We need the link between the roll and the pitch drive in a humanoid's waist. Put the datum at the centre of the roll drive's output face, which looks forward. It has a boss 58 mm across and 2 high, eight M6 threads on a 74 mm circle and a 6 mm dowel on that circle, to the left.

The pitch axis runs left to right, 69 mm ahead of this face and level with the roll axis. The pitch drive's front face looks left, 58 mm left of the roll axis, with a pilot 87 mm across and places for eight M5 screws on a 100 mm circle. On the same circle the heads of the drive's own four M5 screws, 8.5 mm across and 5 high, stand out of this face at the front, rear, top and bottom; the eight places lie between them, in steps of 30°. From there its body, 115 mm across, runs 115 mm to the right. The torso's frame turns 10 mm to the left of that face.

Roll, pitch and yaw each bring up to 320 N m. Stiffness matters more than grams. One per robot, 40 robots a year.

Two plates at right angles do this job, and the yaw torque tries to open the corner between them. The drive's body leaves 69 − 57.5 = 11.5 mm in front of the roll flange, so the web there can be 10 mm thick and hardly more. The side plate is 9 mm, 1 mm clear of the torso.

Since the web cannot grow thicker in the middle, I put a rib along its top and bottom edge, 4 mm thick and 15 high, where the drive's round body curves away. They lift the section's second moment from 7,300 to 26,000 mm⁴. At their tips 320 N m gives 320,000 × 18.5 / 26,000 = 228 MPa, still below the yield of 7075-T6, which falls to about 300 MPa in plate this thick. The ribs add stiffness, not strength. The side plate takes the same torque and has less in hand: reckoned without help from the ribs or the drive's housing, its 88 × 9 mm give 320,000 × 6 / (88 × 9²) = 269 MPa, a margin of 1.1 to yield.

It is milled from one block, so no joint sits in the corner. The pocket between the ribs has corners of 10.5 mm radius for a 20 mm cutter.

The model, in CadQuery:

```python
"""Waist cross. On the roll output; it carries the pitch drive. Two ribs take the yaw torque round its corner.
The origin lies on the roll axis, 34 mm ahead of the roll drive's output face; x points right, y forward and z up."""

import math
import cadquery as cq

WAIST_PITCH_Y = 35
LEAD = 0.5  # lead-in chamfers
HEAD = {5: 8.5, 6: 10}  # ISO 4762, class 12.9, set in threadlocker
CLEARANCE = {5: 5.5, 6: 6.6}


def polar(r, angle):
    return r * math.cos(math.radians(angle)), r * math.sin(math.radians(angle))


# The size 32 drive
body = 115  # gear housing
plate = 9  # of the link that carries it
pilot = 87
bolt = 5
circle = 100
ties = 4
out_bolt = 6
out_circle = 74
out_count = 8
out_grip = 4
boss = 58

CHEEK_X = 68  # the torso's cheeks from the middle
LARGE_RING, LARGE_DISC, LARGE_PLATE = 59, 44, 10
WAIST_RIB = (4, 15)  # thick, high
WAIST_ROLL_FACE = WAIST_PITCH_Y - LARGE_RING - LARGE_PLATE

side, reach, web = 1 - CHEEK_X, WAIST_PITCH_Y - WAIST_ROLL_FACE, WAIST_ROLL_FACE + LARGE_PLATE
thick, high = WAIST_RIB

# The roll plate, as deep as the ribs
cross = (
    cq.Workplane("XZ", origin=(0, WAIST_ROLL_FACE, 0))
    .moveTo(0, LARGE_DISC)
    .lineTo(side, LARGE_DISC)
    .lineTo(side, -LARGE_DISC)
    .lineTo(0, -LARGE_DISC)
    .threePointArc((LARGE_DISC, 0), (0, LARGE_DISC))
    .close()
    .extrude(-(LARGE_PLATE + high))
)

# A ring that flows into a narrower strap
r = 11
u, v = LARGE_PLATE - reach, LARGE_DISC + r  # middle of the hollow
flow = 180 - math.degrees(math.atan2(v, -u) + math.acos((LARGE_RING + r) / math.hypot(u, v)))
ring_u, ring_v = polar(LARGE_RING, flow)
du, dv = polar(r, flow)
end_u, end_v = u - du, v - dv
du, dv = polar(r, (flow + 90) / 2)
mid_u, mid_v = u - du, v - dv
eye = (
    cq.Workplane("YZ", origin=(side, WAIST_PITCH_Y, 0))
    .moveTo(-reach, -LARGE_DISC)
    .lineTo(-reach, LARGE_DISC)
    .lineTo(u, LARGE_DISC)
    .threePointArc((mid_u, mid_v), (end_u, end_v))
    .lineTo(ring_u, ring_v)
    .threePointArc((LARGE_RING, 0), (ring_u, -ring_v))
    .lineTo(end_u, -end_v)
    .threePointArc((mid_u, -mid_v), (u, -LARGE_DISC))
    .close()
    .extrude(plate)
)
cross = cross.union(eye)

# Room between the ribs, ahead of them and round the pitch drive
between = (
    cq.Workplane("XY")
    .box(60 - side - plate, high, 2 * (LARGE_DISC - thick), centered=(False, False, True))
    .edges("|Y")
    .fillet(10.5)
    .translate((side + plate, web, 0))
)
ahead = (
    cq.Workplane("XY")
    .box(60 - 12, high, 2 * LARGE_DISC, centered=(False, False, True))
    .translate((12, web, 0))
)
housing = (
    cq.Workplane("YZ", origin=(side + plate, WAIST_PITCH_Y, 0))
    .circle(body / 2 + 0.5)
    .extrude(-side - plate)
)
cross = cross.cut(between).cut(ahead).cut(housing)

# Where it sits on the roll drive's output flange. The dowel lets it fit one way only.
cross = (
    cross.copyWorkplane(cq.Workplane("XZ", origin=(0, WAIST_ROLL_FACE, 0)))
    .cskHole(boss, boss + 2 * LEAD, 90, depth=LARGE_PLATE)
    .copyWorkplane(cq.Workplane("XZ", origin=(-out_circle / 2, WAIST_ROLL_FACE, 0)))
    .cskHole(out_bolt, out_bolt + 2 * LEAD, 90, depth=LARGE_PLATE)
    .copyWorkplane(cq.Workplane("ZX", origin=(0, web, 0)))
    .polarArray(out_circle / 2, 180 / out_count, 360, out_count)
    .cboreHole(CLEARANCE[out_bolt], HEAD[out_bolt] + 0.6, LARGE_PLATE - out_grip, depth=LARGE_PLATE)
)

# Where it carries the pitch drive by the face round its output
mounts = [polar(circle / 2, a) for a in range(0, 360, 30) if a % 90]
cross = (
    cross.copyWorkplane(cq.Workplane("YZ", origin=(side + plate, WAIST_PITCH_Y, 0)))
    .cskHole(pilot, pilot + 2 * LEAD, 90, depth=plate)
    .copyWorkplane(cq.Workplane("ZY", origin=(side, WAIST_PITCH_Y, 0)))
    .pushPoints(mounts)
    .cboreHole(CLEARANCE[bolt], HEAD[bolt] + 0.6, bolt + 0.2, depth=plate)
    .copyWorkplane(cq.Workplane("ZY", origin=(side, WAIST_PITCH_Y, 0)))
    .polarArray(circle / 2, 0, 360, ties)
    .hole(HEAD[bolt] + 0.6, depth=plate)  # the heads of the tie screws clock the drive
)

result = cross
```
